- One of two like side walls of a battery bay that hangs under a drone's deck.
- Datum: the bay's centre line at the deck's upper face. The deck is 1.5 mm thick.
- The bay is 108 mm wide and 122 mm deep outside, and its walls end 241 mm down.
- Flat end walls, 102 mm wide and 1 mm thick, close the bay. Their outer faces lie 60 mm from the centre.
- A plastic floor is screwed on 234 mm down, 44.5 mm either side of the centre.
- The battery is 96 × 108 mm, weighs 3.8 kg and needs cooling air.
- Touchdown at about 11 g puts 410 N on the bay, half of it on each side.
- Rain passes through. 800 a year.

The wall must hang a battery and let air through, so it is one 1 mm sheet of 5052-H32, laser-cut and folded three times.

- Two folds make 16 mm laps that cover the end walls. Two rivets and one floor screw go through each.
- The third fold is a 16 mm flange under the deck, held by three rivets. The 205 N acts 9.5 mm from their row. On the 98 mm left between the holes that gives 205 × 9.5 × 6 / 98 = 119 MPa at most, below the sheet's yield.
- The laps start 14 mm below the deck's top, so the corners stay free for the flange's fold.
- Twenty-five upright slots, 8 × 22 mm, open about 4,000 mm² to the air. At least 8 mm of sheet stays between them.

The shape is the same front and back, so one part serves both sides of the bay. Lap edges are broken on a router, and the part is anodised.

The model, in CadQuery:

```python
"""Bay side."""

import cadquery as cq

RIVET_HOLE = 3.3
PLATE, PANEL = 1.5, 1
BAY_W = 108
BAY_D = 122
BAY_H = 241
BAY_LAP = 16
BAY_FLANGE = 16
BAY_FLANGE_L = 108
BAY_SEAM = 44.5
BAY_NECK = 14
BAY_RIVETS_Z = (-30, -135)
BAY_SCREW_Z = -234
BAY_TOP_RIVETS = [(x, y) for x in (-63, 63) for y in (-42, 0, 42)]
VENT, VENT_PITCH, VENTS, VENT_Z = (22, 8), (18, 30), (5, 5), -152

# Bent sheet, with an inside radius of one thickness.
x, y = BAY_W / 2, BAY_D / 2
wall = (
    cq.Workplane("XY", origin=(0, 0, -BAY_H))
    .moveTo(x - BAY_LAP, -y)
    .lineTo(x - 2 * PANEL, -y)
    .tangentArcPoint((2 * PANEL, 2 * PANEL))
    .lineTo(x, y - 2 * PANEL)
    .tangentArcPoint((-2 * PANEL, 2 * PANEL))
    .lineTo(x - BAY_LAP, y)
    .lineTo(x - BAY_LAP, y - PANEL)
    .lineTo(x - 2 * PANEL, y - PANEL)
    .tangentArcPoint((PANEL, -PANEL))
    .lineTo(x - PANEL, -y + 2 * PANEL)
    .tangentArcPoint((-PANEL, -PANEL))
    .lineTo(x - BAY_LAP, -y + PANEL)
    .close()
    .extrude(BAY_H - BAY_NECK)
)

flange = (
    cq.Workplane("XZ")
    .moveTo(x - PANEL, -BAY_NECK)
    .lineTo(x - PANEL, -PLATE - 2 * PANEL)
    .tangentArcPoint((2 * PANEL, 2 * PANEL))
    .lineTo(x + BAY_FLANGE, -PLATE)
    .lineTo(x + BAY_FLANGE, -PLATE - PANEL)
    .lineTo(x + PANEL, -PLATE - PANEL)
    .tangentArcPoint((-PANEL, -PANEL))
    .lineTo(x, -BAY_NECK)
    .close()
    .extrude(BAY_FLANGE_L / 2, both=True)
)

vents = (
    cq.Workplane("YZ", origin=(0, 0, VENT_Z))
    .rarray(*VENT_PITCH, *VENTS)
    .slot2D(*VENT, 90)
    .extrude(BAY_W)
)

seam_holes = (
    cq.Workplane("XZ")
    .pushPoints([(BAY_SEAM, z) for z in (*BAY_RIVETS_Z, BAY_SCREW_Z)])
    .circle(RIVET_HOLE / 2)
    .extrude(BAY_D, both=True)
)

top_holes = (
    cq.Workplane("XY", origin=(0, 0, -PLATE))
    .pushPoints([(px, py) for px, py in BAY_TOP_RIVETS if px > 0])
    .circle(RIVET_HOLE / 2)
    .extrude(-PANEL)
)

result = wall.union(flange).cut(vents).cut(seam_holes).cut(top_holes)
```
